- Thumb latch in the end cap of a drone's battery pack. Pressed down, it frees the pack; when the pack is pushed in, it must latch by itself.
- Datum: centre of the cap, on the plane where it meets the battery case; y up, z into the drone.
- Cap: inner face at z = -3.8, wall 1.4 mm, 16.4 mm wide inside. Its window is 10 mm wide, from y = -9 to 11.5. A slot 7.4 mm wide opens at its top.
- The case's flat end, at z = 0, closes the space behind.
- Catch in the drone: two ribs, x = ±1.7 to ±2.7, lower edges at y = 17.8, inner faces at z = -4.15.
- Two springs, 2 mm across, at x = ±6.9, z = -1.2, stand on y = -5 and are 11 mm long when latched. Each has 0.35 N/mm and starts at 1.23 N.
- 50,000 a year; dry, some dust.

It slides on plastic without grease at every pack change, so I mould it in acetal.

The bolt is 7 mm wide and 3 mm thick and reaches y = 19.7, which puts 1.9 mm behind the ribs. Its inner side slopes, so the ribs press it down as the pack goes in. To free the pack, the thumb needs 2 x (1.23 + 1.9 x 0.35) = 3.8 N.

In the window lies a pad 17 mm high. The window has 20.5 mm, so the travel is 3.5 mm and the bolt drops to y = 16.2, well clear. Five low ribs give the thumb a hold. The pad is hollowed from behind to keep the walls even.

A plate wider than the window keeps the slider in. Two rails along its sides run on the case's end and stop it from tilting. Three pairs of ears end 0.05 mm short of the rails; the middle pair, at y = 6, bears on the springs. All of it comes out of a mould without slides.

The part in FreeCAD (millimetres):

```python
"""Lock slider. As it stands in the cap, locked."""

import math
import FreeCAD as App
import Part
from FreeCAD import Vector

DRAFT = 1.0
RIB_DRAFT = 0.6
PACK_WALL = 1.1
PACK_CAP_W = 18.6
PACK_CAP_D = 5.2
PACK_CAP_WALL = 1.4
WINDOW_W = 10
WINDOW_TOP = 11.5
WINDOW_BOTTOM = -9
LOCK_TRAVEL = 3.5
BOLT_W = 7
BOLT_T = 3
BOLT_TOP = 19.7
SPRING_SEAT = -5
SPRING_L = 11


def drafted(plan, size, z0, z1, taper=DRAFT):
    """Extrudes a plan from z0 to z1, where it is smaller by its draft."""
    if not taper:
        return Part.Face(plan(z0, 0, *size)).extrude(Vector(0, 0, z1 - z0))
    inset = abs(z1 - z0) * math.tan(math.radians(taper))
    return Part.makeLoft([plan(z0, 0, *size), plan(z1, inset, *size)], True, True)


def oblong(z, inset, x0, x1, y0, y1, r=0):
    x0, x1 = min(x0, x1) + inset, max(x0, x1) - inset
    y0, y1 = y0 + inset, y1 - inset
    if not r:
        return Part.makePolygon([Vector(x0, y0, z), Vector(x1, y0, z), Vector(x1, y1, z), Vector(x0, y1, z), Vector(x0, y0, z)])
    r -= inset
    m = r * (1 - math.sqrt(0.5))  # from the sharp corner to the middle of its arc, in x and y
    curves = [
        Part.LineSegment(Vector(x0 + r, y0, z), Vector(x1 - r, y0, z)),
        Part.Arc(Vector(x1 - r, y0, z), Vector(x1 - m, y0 + m, z), Vector(x1, y0 + r, z)),
        Part.LineSegment(Vector(x1, y0 + r, z), Vector(x1, y1 - r, z)),
        Part.Arc(Vector(x1, y1 - r, z), Vector(x1 - m, y1 - m, z), Vector(x1 - r, y1, z)),
        Part.LineSegment(Vector(x1 - r, y1, z), Vector(x0 + r, y1, z)),
        Part.Arc(Vector(x0 + r, y1, z), Vector(x0 + m, y1 - m, z), Vector(x0, y1 - r, z)),
        Part.LineSegment(Vector(x0, y1 - r, z), Vector(x0, y0 + r, z)),
        Part.Arc(Vector(x0, y0 + r, z), Vector(x0 + m, y0 + m, z), Vector(x0 + r, y0, z)),
    ]
    return Part.Wire([c.toShape() for c in curves])


def slot(z, inset, x0, x1, y, d):
    """A slot along x, with the centres of its ends at x0 and x1."""
    r = d / 2 - inset
    curves = [
        Part.LineSegment(Vector(x0, y - r, z), Vector(x1, y - r, z)),
        Part.Arc(Vector(x1, y - r, z), Vector(x1 + r, y, z), Vector(x1, y + r, z)),
        Part.LineSegment(Vector(x1, y + r, z), Vector(x0, y + r, z)),
        Part.Arc(Vector(x0, y + r, z), Vector(x0 - r, y, z), Vector(x0, y - r, z)),
    ]
    return Part.Wire([c.toShape() for c in curves])


def across(points, half, x=0):
    """A side view (y, z), extruded to both sides of x."""
    side = Part.makePolygon([Vector(x - half, y, z) for y, z in points + points[:1]])
    return Part.Face(side).extrude(Vector(2 * half, 0, 0))


face, half = PACK_CAP_WALL - PACK_CAP_D + 0.1, WINDOW_W / 2
pad_low, ear = WINDOW_BOTTOM + LOCK_TRAVEL, SPRING_SEAT + SPRING_L

slider = drafted(oblong, (-half - 0.7, half + 0.7, WINDOW_BOTTOM - 1, WINDOW_TOP + 1), face, face + 1.1)
pad = [drafted(oblong, (0.15 - half, half - 0.15, pad_low, WINDOW_TOP, 1), face, face - 1.1, taper=0)]
middle = (pad_low + WINDOW_TOP) / 2 + 0.4
for k in range(-2, 3):
    pad.append(drafted(slot, (-2.4, 2.4, middle + 2.3 * k, 0.9 if k % 2 else 1.7), face - 1.1, face - 1.8, taper=10))
slider = slider.fuse(pad).removeSplitter()

w, h = WINDOW_W - 3, 13
slider = slider.cut(drafted(oblong, (-w / 2, w / 2, middle - h / 2, middle + h / 2, 1), face + 0.1, face + 2, taper=-5))

features = []
for sx in (-1, 1):
    features.append(drafted(oblong, (sx * (half - 0.5), sx * (half + 0.65), WINDOW_BOTTOM - 0.9, WINDOW_TOP + 0.9), face + 1.1, -0.1))
    for y in (WINDOW_BOTTOM - 0.8, ear, WINDOW_TOP - 0.4):  # ears, 0.05 lower than the two rails that run on the case's end; the middle one bears the spring
        features.append(drafted(oblong, (sx * half, sx * (PACK_CAP_W / 2 - PACK_WALL - 0.25), y, y + 1.2), face, -0.15, taper=RIB_DRAFT))
features.append(across([(WINDOW_TOP, face), (BOLT_TOP, face), (BOLT_TOP, face + 0.3), (BOLT_TOP - 2.2, face + BOLT_T), (WINDOW_TOP + 3, face + BOLT_T), (WINDOW_TOP, face + 1.1)], BOLT_W / 2))

result = slider.fuse(features).removeSplitter()
Part.show(result)
```
